- Covers a row of 16 magnets on a linear motor's track, against chips and knocks.
- Datum: middle of the row, on the magnets' top faces; x along the row.
- Magnets: 36 × 9.5, at 12 mm pitch, each turned by 3°. It is bonded to them.
- The motor's teeth pass 1.1 mm above the magnets. Skin and glue together may take 0.5 of that.
- The next track section, with a cover of its own, starts at x 96.
- Screw heads of Ø7.6 stand at y ±25.
- It lies in the motor's main field, and must neither divert it nor be pulled off by it.
- One a module, 600 a year.

Every tenth of a millimetre here widens the motor's gap, so the cover is foil: 0.3 thick, with about 0.1 for the glue. That leaves 0.7 of running clearance. It must be non-magnetic, or it would short the flux from magnet to magnet. Stainless 304 is, and it resists chips better than a plastic film.

Turned by 3°, the magnets cover 191.4 × 36.5. The skin is 191.4 long, so it just reaches the outermost corners and still stops 0.3 short of the next section. At 39 wide it overlaps the magnets by 1.3 a side and stays 1.7 from the screw heads.

The corners are rounded by 1 so that they don't catch or peel. A flat outline with no holes is quick to laser-cut, and needs no tool.

The model, in FreeCAD:

```python
"""Short track skin."""

import FreeCAD as App
import Part
from FreeCAD import Vector

POLE = 12
TRACK_SHORT = 16 * POLE
SKIN_SEAM = 0.6
SKIN_W, SKIN_T = 39, 0.3
CORNER_R = 1

length = TRACK_SHORT - SKIN_SEAM

skin = Part.makeBox(length, SKIN_W, SKIN_T, Vector(-length / 2, -SKIN_W / 2, 0))
corners = [e for e in skin.Edges if e.BoundBox.ZLength > SKIN_T / 2]
result = skin.makeFillet(CORNER_R, corners)

Part.show(result)
```
